- Lower half of a robot's floating front bumper, below the slot through which a scanner looks out.
- Datum: floor under the robot's middle; x rearward, y sideways, z up.
- Outline to match the upper half: front at x -392 between y ±280, corners at (-298, ±364.5), rear ends at (-182, ±361). Two 1.5 mm side ribs lie just inside its side edges and are welded to both halves. The slot's roof is welded to the top of the slot's rear wall.
- Keep z 119 to 166 open ahead of x -182, and close the slot's rear up to z 166, except where the scanner must pass; a separate cover closes that.
- Scanner: 54 mm across, on y 0, lower end at z 143. The bumper slides on past it from the front.
- Two guide rods screw into bosses, 18 mm across and 16 mm long, welded to the front wall's inside at y ±125, z 86. The spring round each rod pushes on its boss with 16 N at rest and 36 N after the 20 mm stroke.
- The chassis plate's front edge, at x -370.5, z 62.5 to 68.5, ends the stroke.
- Two guide blocks reach up to z 116.5.
- Scuffs and mop water; 60 a year.

One folded sheet can be the slot's floor, its rear wall and the bumper's lower face. I use 1.5 mm DC01, laser-cut and folded, then welded at the two front corners. It is powder coated only after the bosses, the ribs and the slot's roof are welded on.

The floor lies at z 119. The front and two slanting cheeks fold down 59 mm to z 60, and the rear wall folds up 47 mm to close the slot. The front's inner face is at x -390.5, so it meets the chassis plate after exactly 20 mm.

The floor's underside is 1 mm above the guide blocks. If someone steps into the slot, the sheet sinks onto them instead of buckling.

The rear wall has to pass the scanner during fitting. A notch 60 mm wide, from z 140 upward, clears it by 3 mm below and on both sides. The side edges are set back 1.5 mm for the ribs. Reliefs at the front corners let the bends end cleanly.

The model, in build123d:

```python
"""Lower nose."""

import math
from build123d import *

Y = Vector(0, 1, 0)
Z = Vector(0, 0, 1)
LOW = (Align.CENTER, Align.CENTER, Align.MIN)
HALF_LENGTH, HALF_WIDTH = 392, 370
SIDE_X, END_Y = 292, 280  # where the cut corners of the base begin
SKIRT_Z = 60
SLOT_X, SLOT_LOW, SLOT_HIGH = -182, 119, 166
SKIN = 1.5
SEAM, RELIEF = 0.9, 2
NOSE_Y = HALF_WIDTH - SKIN - 4  # the nose ends 4 mm inside the robot's side covers, to slide back between them
NOSE_X = -SIDE_X - (HALF_WIDTH - NOSE_Y) * (HALF_LENGTH - SIDE_X) / (HALF_WIDTH - END_Y)
RIB_TOE = 3.5
LIDAR_D = 54
LIDAR_LOW = 143
LIDAR_PLAY = 3


def level(points, z):
    return [Vector(x, y, z) for x, y in points]


def whole(left_half):
    """A plan from its left half, anticlockwise."""
    return [*left_half, *((x, -y) for x, y in reversed(left_half))]


def rim(corners):
    return list(zip(corners, [*corners[1:], corners[0]]))


def facing(corners):
    return sum((a.cross(b) for a, b in rim(corners)), Vector()).normalized()


def set_back(corners, by):
    """A flat outline with each edge moved inward; by gives one distance, or one for each edge."""
    corners = [Vector(c) for c in corners]
    by = by if isinstance(by, list) else [by] * len(corners)
    inward = [facing(corners).cross(b - a).normalized() for a, b in rim(corners)]
    moved = []
    for k, corner in enumerate(corners):
        c = inward[k - 1].dot(inward[k])
        moved.append(corner + (inward[k - 1] * (by[k - 1] - c * by[k]) + inward[k] * (by[k] - c * by[k - 1])) / (1 - c * c))
    return moved


def in_line(first, second):
    way = (first[1] - first[0]).normalized()
    low, high = sorted((p - first[0]).dot(way) for p in second)
    return all((p - first[0]).cross(way).length < 1e-4 for p in second) and min(high, (first[1] - first[0]).length) - max(low, 0) > 1


def folded(t, inside, *panels, seams=(), reliefs=()):
    """A sheet of thickness t from the corners of its panels on one face; the metal of the first lies toward the point inside.
    Panels that share an edge are bent there with an inner radius of t. seams: (panel, corner, corner, gap) is a cut edge, set back by the gap.
    reliefs: corners where two bends meet, and both end short."""
    panels = [[Vector(c) for c in panel] for panel in panels]
    cut = lambda k, edge: [gap for n, a, b, gap in seams if n == k and in_line(edge, (Vector(a), Vector(b)))]
    if facing(panels[0]).dot(Vector(inside) - panels[0][0]) > 0:
        panels[0].reverse()
    links = []
    for k in range(1, len(panels)):
        n, hinge, root = next((n, e, f) for n in range(k) for e in rim(panels[n]) for f in rim(panels[k]) if in_line(e, f) and not cut(n, e) + cut(k, f))
        if (hinge[1] - hinge[0]).dot(root[1] - root[0]) > 0:
            panels[k].reverse()
        links.append((n, rim(panels[n]).index(hinge), k, next(j for j, f in enumerate(rim(panels[k])) if in_line(hinge, f))))
    gaps = [[sum(cut(k, edge)) for edge in rim(panel)] for k, panel in enumerate(panels)]
    bends = []
    for n, i, k, j in links:
        a, b = rim(panels[n])[i]
        turn, angle = facing(panels[n]).cross(facing(panels[k])).normalized(), facing(panels[n]).get_angle(facing(panels[k]))
        radius = 2 * t if turn.dot(b - a) > 0 else -t
        gaps[n][i] = gaps[k][j] = abs(radius) * math.tan(math.radians(angle / 2))
        bends.append((turn, angle, radius))
    flats = [set_back(panel, gap) for panel, gap in zip(panels, gaps)]
    with BuildPart() as sheet:
        for flat in flats:
            extrude(Face(Wire.make_polygon(flat)), amount=t, dir=-facing(flat))
        for (n, i, k, j), (turn, angle, radius) in zip(links, bends):
            (a, b), normal = rim(flats[n])[i], facing(flats[n])
            way = (b - a).normalized()
            low, high = sorted((p - a).dot(way) for p in rim(flats[k])[j])
            a, b = a + way * max(low, 0), a + way * min(high, (b - a).length)
            a, b = (p + way * s * RELIEF * any((p - corner).length < 5 * t for corner in reliefs) for p, s in [(a, 1), (b, -1)])
            add(Solid.revolve(Face(Wire.make_polygon([a, b, b - normal * t, a - normal * t])), angle, Axis(a - normal * radius, turn)))
    return sheet.part


def flange(a, b, inward, width, mitres=(0, 0)):
    """The corners of a flange on the edge a to b; its ends lean in by the mitre angles."""
    a, b = Vector(a), Vector(b)
    way = (b - a).normalized()
    across = (Vector(inward) - way * Vector(inward).dot(way)).normalized() * width
    first, last = (way * width * math.tan(math.radians(m)) for m in mitres)
    return [a, b, b + across - last, a + across + first]


SLOT_PLAN = whole([(-HALF_LENGTH, -END_Y), (NOSE_X, -NOSE_Y), (SLOT_X, RIB_TOE - NOSE_Y)])
CHANNEL_W = LIDAR_D + 2 * LIDAR_PLAY  # the nose slides on over the lidar

# The slot's floor, with three sides folded down and the slot's back wall folded up
top = set_back(level(SLOT_PLAN, SLOT_LOW), [0, SKIN, 0, SKIN, 0, 0])
drop, cheeks, seams = Z * (SKIRT_Z - SLOT_LOW), [], []
for k, (a, b) in enumerate([(top[0], top[1]), (top[5], top[4])]):
    cheeks.append([a, b, b + drop, a + drop])
    seams += [(1, a, a + drop, SEAM), (2 + k, a, a + drop, SEAM)]
with BuildPart() as nose:
    add(folded(SKIN, (0, 0, 0), top, flange(top[5], top[0], -Z, SLOT_LOW - SKIRT_Z), *cheeks, flange(top[2] + Y, top[3] - Y, Z, SLOT_HIGH - SLOT_LOW), seams=seams, reliefs=[top[0], top[5]]))
    with Locations((SLOT_X, 0, LIDAR_LOW - LIDAR_PLAY)):
        Box(8, CHANNEL_W, SLOT_HIGH - SLOT_LOW, align=LOW, mode=Mode.SUBTRACT)

result = nose.part
```
